- Closes the fixed end of an air muscle that lifts a patient's arm, lets the air in, and anchors the muscle.
- Rubber bladder: 22 mm bore, 1 mm wall.
- Polyester braid over it: 25 mm, 0.5 mm wall. Its end is bound with two turns of 1 mm wire and folded back over them.
- Ferrule outside: crimped to a 26 mm bore over 14.5 mm.
- Rear cap: 3.5 mm thick, threaded M10 × 1, with a 5 mm lock nut behind. The plug must screw 4 mm each way to take up the tendon.
- Air fitting: M5 with a 4 mm stud, at the rear.
- Load: 810 N pull, 4 bar.
- Someone must hold the plug still while locking the nut.
- Ten a year.

The braid carries the pull and the bladder only seals, so each gets its own seat. A groove 22 mm across takes the bound braid, and a 24.2 mm land ahead of it stops the binding from pulling out. Beyond that, three ribs of 22.8 mm grip the bladder. Under the crimped ferrule and the doubled braid they squeeze its 1 mm wall by 0.4 mm.

The rear is an M10 × 1 stud, 20 mm long: 4 mm of travel, 3.5 for the cap, 5 for the nut, 4 for the other way, and 3.5 for the two flats at its tip, by which the plug is held. The flats stand clear of the nut over the whole travel. With a 17 mm stud only 0.5 mm of them would stand out at the forward end, and the plug couldn't be held while the nut is locked. Behind the nut the actuator's strut has only a 22 mm hole, so a tubular box spanner turns the nut, and a slotted key through that spanner holds the flats. The air fitting comes off first. The air comes through the stud, tapped M5 for 6 mm. Even at the tapped bore, 810 N on about 38 mm² is only 21 MPa.

Everything but the flats is round, so it is turned from 6061 bar in two chuckings. The front is hollowed to 15 mm to save mass.

CAD program (CadQuery, mm):

```python
"""Shoulder plug."""

import cadquery as cq

CORE = {2.5: 2.05, 3: 2.5, 4: 3.3, 5: 4.2, 6: 5, 8: 6.8}
LEAD_IN = 0.4
MUSCLE_D = {"shoulder": 25, "elbow": 22, "forearm": 22, "wrist": 22}
BRAID_WALL = 0.5
BRAID_SQUEEZE = 0.1
BLADDER_WALL = 1
SQUEEZE = 0.4
PLUG_LENGTH, PLUG_COLLAR, BRAID_LAND, BLADDER_SEAT = 16, 1.5, 6, 7
PLUG_GROOVES, PLUG_GROOVE_W, PLUG_GROOVE_DEEP = (8, 11), 2, 0.8  # between the three ribs under the bladder
BINDING_D = 1
STUD_D = 10  # M10 x 1
ADJUSTER_STUD, STUD_FLATS, STUD_FLATS_LENGTH = 20, 8, 3.5  # at the shoulder and the elbow; the flats clear the lock nut over the whole travel
CRIMP_LENGTH = 14.5


def plug_neck(axis):
    """A collar for the ferrule at z = 0, the groove in which the braid is bound, the land that stops the binding, and three ribs for the bladder."""
    r = MUSCLE_D[axis] / 2
    collar, root, land, rib = r + BRAID_WALL, r - BINDING_D - BRAID_WALL, r - BRAID_WALL + BRAID_SQUEEZE, r - BRAID_WALL - BLADDER_WALL + SQUEEZE
    grooves = [corner for z in PLUG_GROOVES for corner in ((rib, z), (rib - PLUG_GROOVE_DEEP, z), (rib - PLUG_GROOVE_DEEP, z + PLUG_GROOVE_W), (rib, z + PLUG_GROOVE_W))]
    return [(collar - LEAD_IN, 0), (collar, LEAD_IN), (collar, PLUG_COLLAR), (root, PLUG_COLLAR), (root, BRAID_LAND), (land, BRAID_LAND), (land, BLADDER_SEAT), (rib, BLADDER_SEAT),
            *grooves, (rib, CRIMP_LENGTH), (rib - PLUG_GROOVE_DEEP, PLUG_LENGTH)]


def stud(d, length, pitch):
    """A threaded stud under z = 0, from its tip to its relief."""
    root = d / 2 - 0.7 * pitch
    return [(root, -length), (d / 2, 0.7 * pitch - length), (d / 2, -2 * pitch), (root, -2 * pitch), (root, 0)]


axis = "shoulder"

length, hollow = ADJUSTER_STUD, MUSCLE_D[axis] / 2 - 5
part = (
    cq.Workplane("XZ")
    .polyline([(CORE[5] / 2, -length), *stud(STUD_D, length, 1), *plug_neck(axis), (hollow, PLUG_LENGTH), (hollow, 4), (CORE[5] / 2, 4)])
    .close()
    .revolve(360, (0, 0), (0, 1))
)

tip = cq.Workplane("XY", origin=(0, 0, -length))
port = tip.circle(5 / 2).extrude(6)  # the M5 air port
flats = tip.rarray(STUD_FLATS + STUD_D, 1, 2, 1).rect(STUD_D, STUD_D).extrude(STUD_FLATS_LENGTH)

result = part.cut(port).cut(flats)
```
